- Backbone of a vertical axis: it joins a ball screw, a guide rail and a motor bracket to a carriage behind.
- Datum: foot of the front face; x from the middle, z up.
- Carriage behind: M5 threads at x = ±40, z = 50 and 220; two 6 mm dowels standing 7 proud at x = 0, same heights.
- Rail: 15 wide, 240 long, M4 screws at x = −16, z = 38, 98, 158 and 218.
- Two bearing blocks, 42 wide, centred on the screw's axis at x = 24; M4 at x = 8 and 40, z = 32 and 256. Rail and screw must be parallel.
- Home sensor: M3 at x = −40.5, z = 244 and 264; its lead leaves to the rear between them.
- Motor bracket: seat at z = 270, M4 from above at x = −30, 0 and 30.
- Side covers: 97.6 between their inner faces, M3 at z = 18, 123 and 228.
- Loads: 600 N peak along the screw; 51 N hanging 106 in front. 300 a year.

If rail and screw are not parallel, the nut binds, so alignment shapes this plate. One rib, 11.5 mm wide and 2 mm high, runs the full height. The rail lies against its left flank at x = −8.5, both bearing blocks against its right flank at x = 3. Both flanks are milled in one set-up, and the fitter only has to push the parts against them.

The plate is 6061, milled from both sides and left bare: 97.6 × 270 × 10 mm. Ten millimetres is enough for the M4 screws of rail and blocks, which enter it by 6.3 and 8 mm. It also leaves 3.5 mm of metal on each side of the M3 threads in the edges, and 3 mm beside the M4 threads on top.

The M5 heads are sunk 5.2 mm into the front. Two slip-fit holes 8 mm deep take the carriage's dowels, so the axis returns to its place after service. A 5.5 mm hole between the sensor's threads lets its lead out.

CAD program (CadQuery, mm):

```python
"""Back plate."""

import cadquery as cq


def both(half, middle=0):
    return (middle - half, middle + half)


def grid(across, along):
    return [(a, b) for a in across for b in along]


def row(count, pitch, middle=0):
    return [middle + (k - (count - 1) / 2) * pitch for k in range(count)]


def shifted(points, by):
    return [(a + by[0], b + by[1]) for a, b in points]


COVER_T = 1.21
PITCH = {3: 0.5, 4: 0.7, 5: 0.8, 6: 1.0, 8: 1.25, 10: 1.5}
CLEAR = {3: 3.4, 4: 4.5, 5: 5.5, 6: 6.6, 8: 9.0, 10: 11.0}
COUNTERBORE = {3: (6.0, 3.2), 4: (7.5, 4.2), 5: (9.5, 5.2), 6: (11.0, 6.2), 8: (14.0, 8.2)}  # for ISO 4762 heads
DOWEL = 6
PRESS = 0.02
DOWEL_SLIP = DOWEL + PRESS
RAIL_W = 15
RAIL_PITCH = 60
RISER_Y = 85
RISER_BOLTS, RISER_DOWELS = grid(both(40), both(RISER_Y)), grid((0,), both(RISER_Y))
SENSOR_SCREWS = both(10)
BEAM_Z = 555
HEAD_Z = 420
BACK_T = 10
BACK_H = 270
HEAD_W = 100
BACK_W = HEAD_W - 2 * COVER_T
HEAD_SCREWS = row(3, 105, 123)
Z_RAIL_AT = (-16, 128)
Z_RAIL_HOLES = row(4, RAIL_PITCH)
Z_SENSOR_AT = (-40.5, 254)
SCREW_AT = (24, -15)
SUPPORT_W, SUPPORT_SCREWS = 42, both(16)
RIB_X, RIB_H = (Z_RAIL_AT[0] + RAIL_W / 2, SCREW_AT[0] - SUPPORT_W / 2), 2  # the rail lies against one flank, both bearing blocks against the other
FOOT_BLOCK, TOP_BLOCK = (26, 14, 27), (250, 16, 30)  # height on the plate, thickness, depth
SUPPORT_SCREW_Z = 6
MOUNT_SCREWS = row(3, 30)


def tap(body, face, points, m, depth):
    """A blind thread, drilled three pitches deeper."""
    return (
        body.copyWorkplane(face)
        .pushPoints(points)
        .hole(m, depth)
        .copyWorkplane(face)
        .pushPoints(points)
        .hole(round(m - PITCH[m] + 0.01, 1), depth + 3 * PITCH[m])
    )


RISER_Z = BEAM_Z - HEAD_Z
SUPPORT_FIXINGS = [grid([SCREW_AT[0] + x for x in SUPPORT_SCREWS], (z + SUPPORT_SCREW_Z,)) for z, _, _ in (FOOT_BLOCK, TOP_BLOCK)]

rib = cq.Workplane("XY", origin=(RIB_X[0], -RIB_H, 0)).box(RIB_X[1] - RIB_X[0], RIB_H, BACK_H, centered=False)
dowel_holes = (
    cq.Workplane("XZ", origin=(0, BACK_T, 0))
    .pushPoints(shifted(RISER_DOWELS, (0, RISER_Z)))
    .circle(DOWEL_SLIP / 2)
    .extrude(8)
)
front = cq.Workplane("XZ")

plate = (
    cq.Workplane("XY")
    .box(BACK_W, BACK_T, BACK_H, centered=(True, False, False))
    .union(rib)
    .cut(dowel_holes)
    .copyWorkplane(front)
    .pushPoints(shifted(RISER_BOLTS, (0, RISER_Z)))
    .cboreHole(CLEAR[5], *COUNTERBORE[5])
    .copyWorkplane(front)
    .pushPoints(shifted(grid((0,), Z_RAIL_HOLES), Z_RAIL_AT) + sum(SUPPORT_FIXINGS, []))
    .hole(4)
    .copyWorkplane(front)
    .pushPoints(shifted(grid((0,), SENSOR_SCREWS), Z_SENSOR_AT))
    .hole(3)
    .copyWorkplane(front)
    .pushPoints([Z_SENSOR_AT])
    .hole(CLEAR[5])
)
plate = tap(plate, cq.Workplane("XY", origin=(0, 0, BACK_H)), grid(MOUNT_SCREWS, (BACK_T / 2,)), 4, 9)
plate = tap(plate, cq.Workplane("ZY", origin=(-BACK_W / 2, 0, 0)), grid(HEAD_SCREWS, (BACK_T / 2,)), 3, 6)
plate = tap(plate, cq.Workplane("YZ", origin=(BACK_W / 2, 0, 0)), grid((BACK_T / 2,), HEAD_SCREWS), 3, 6)

result = plate
```
